Each pole of a fused disconnect switch needs a bridge from its front pair of jaws to the upper fuse clip. It carries 27 A, and we need 9,000 a year.

Put the datum at the clip's M4 screw, on the moulded pad that supports the joint: x right, y up, z forward, in mm. The clip sits on the bridge. It has a bent lip, 6.4 wide, that starts 4.4 below the screw and has to stop the clip from turning.

The jaws hang rearward from a surface at z -6. Their feet are centred on x -16 and cover y -7 to 1. An M3 thread is available in that surface at x -16, y -11.8. The blade pushes into the jaws from below at every closing.

An insulating sheet covers the jaws' end, with its rear face at z -1.6. Its opening runs from x -10.5 to 10.5 and y -8 to 7.5.

Jaws and clip sit on two levels, 6 mm apart, so the link is a copper strip with one step. It is copper ETP, 1.5 mm thick, stamped in a progressive die, and silver plated once the jaws are welded on.

The strip is 13.5 mm wide, which fits the sheet's opening with 1 mm at each edge. The step stands at x -8.5, inside the opening, so the jaws' end stays covered. There the section is 13.5 × 1.5 ≈ 20 mm², or 1.3 A/mm².

A tail, 9 mm wide, runs down from the jaws to the M3 screw. This holds the link close to where the blade pushes, and with the clip's M4 screw it keeps the link from turning.

A notch 6.6 mm wide in the lower edge takes the clip's lip with 0.1 mm of play each side, so tightening the M4 screw cannot twist the clip out of line with its fuse.

The part in FreeCAD (millimetres):

```python
"""Clip link. Joins the front jaws, which hang from its rear level, to the upper fuse clip.

The brief's datum, the clip's M4 screw on its pad, is at x 0, y 65, z 52 here; the axes point the same way.
"""

import FreeCAD as App
import Part
from FreeCAD import Vector

SHEET = 1.5
M3_FREE = 3.4
M4_CLOSE = 4.3
SLIP = 0.1  # play on each side of the clip's lip in its notch
SWITCH_TOP, PAD_TOP = 46, 52
LINK_SCREW_Y = 53.2
BLADE_X = -16
JAW_Y = (58, 66)
CLIP_Y = (65, 24)
CLIP_LIP_HALF = 3.2
CLIP_LIP_ROOT = -4.4
STRAP_HALF = 6
CLIP_PAD = 6.5
JAW_STRAP_HALF = 4.5
BAR = 1.5  # thickness of all copper straps


def span(half, middle=0):
    return middle - half, middle + half


def block(x, y, z):
    """A rectangular pad or pocket between the given limits."""
    return Part.makeBox(x[1] - x[0], y[1] - y[0], z[1] - z[0], Vector(x[0], y[0], z[0]))


def hole(x, y, d, z):
    return Part.makeCylinder(d / 2, z[1] - z[0], Vector(x, y, z[0]))


def round_corners(shape, corners, radius):
    """Rounds the edges along y that pass through the given x, z points."""
    edges = [
        e for e in shape.Edges
        if any(abs(e.CenterOfMass.x - x) < 1e-4 and abs(e.CenterOfMass.z - z) < 1e-4 for x, z in corners)
    ]
    return shape.makeFillet(radius, edges)


def clip_notch(clip_y):
    """The seat of a fuse clip's lip in the strap under it."""
    return block(span(CLIP_LIP_HALF + SLIP), (clip_y + 2 * CLIP_LIP_ROOT, clip_y + CLIP_LIP_ROOT), (PAD_TOP, PAD_TOP + BAR))


low, high, riser = SWITCH_TOP + BAR / 2, PAD_TOP + BAR / 2, -8.5
left, right = riser - SHEET / 2, riser + SHEET / 2
start, end = BLADE_X - JAW_STRAP_HALF, STRAP_HALF

# Z-shaped strap, first with sharp bends
outline = [
    (start, low - SHEET / 2),
    (right, low - SHEET / 2),
    (right, high - SHEET / 2),
    (end, high - SHEET / 2),
    (end, high + SHEET / 2),
    (left, high + SHEET / 2),
    (left, low + SHEET / 2),
    (start, low + SHEET / 2),
]
points = [Vector(x, JAW_Y[0], z) for x, z in outline]
section = Part.Face(Part.makePolygon(points + points[:1]))
strap = section.extrude(Vector(0, CLIP_Y[0] + CLIP_PAD - JAW_Y[0], 0))

# Outsides, then insides of the bends
strap = round_corners(strap, [outline[1], outline[5]], 2 * SHEET)
strap = round_corners(strap, [outline[2], outline[6]], SHEET)

foot = block(span(JAW_STRAP_HALF, BLADE_X), (LINK_SCREW_Y - 4, JAW_Y[0]), (SWITCH_TOP, SWITCH_TOP + BAR))
part = strap.fuse(foot).removeSplitter()
part = part.cut(hole(BLADE_X, LINK_SCREW_Y, M3_FREE, (SWITCH_TOP, PAD_TOP)))
part = part.cut(hole(0, CLIP_Y[0], M4_CLOSE, (PAD_TOP, PAD_TOP + BAR)))
part = part.cut(clip_notch(CLIP_Y[0]))

result = part.removeSplitter()
Part.show(result)
```
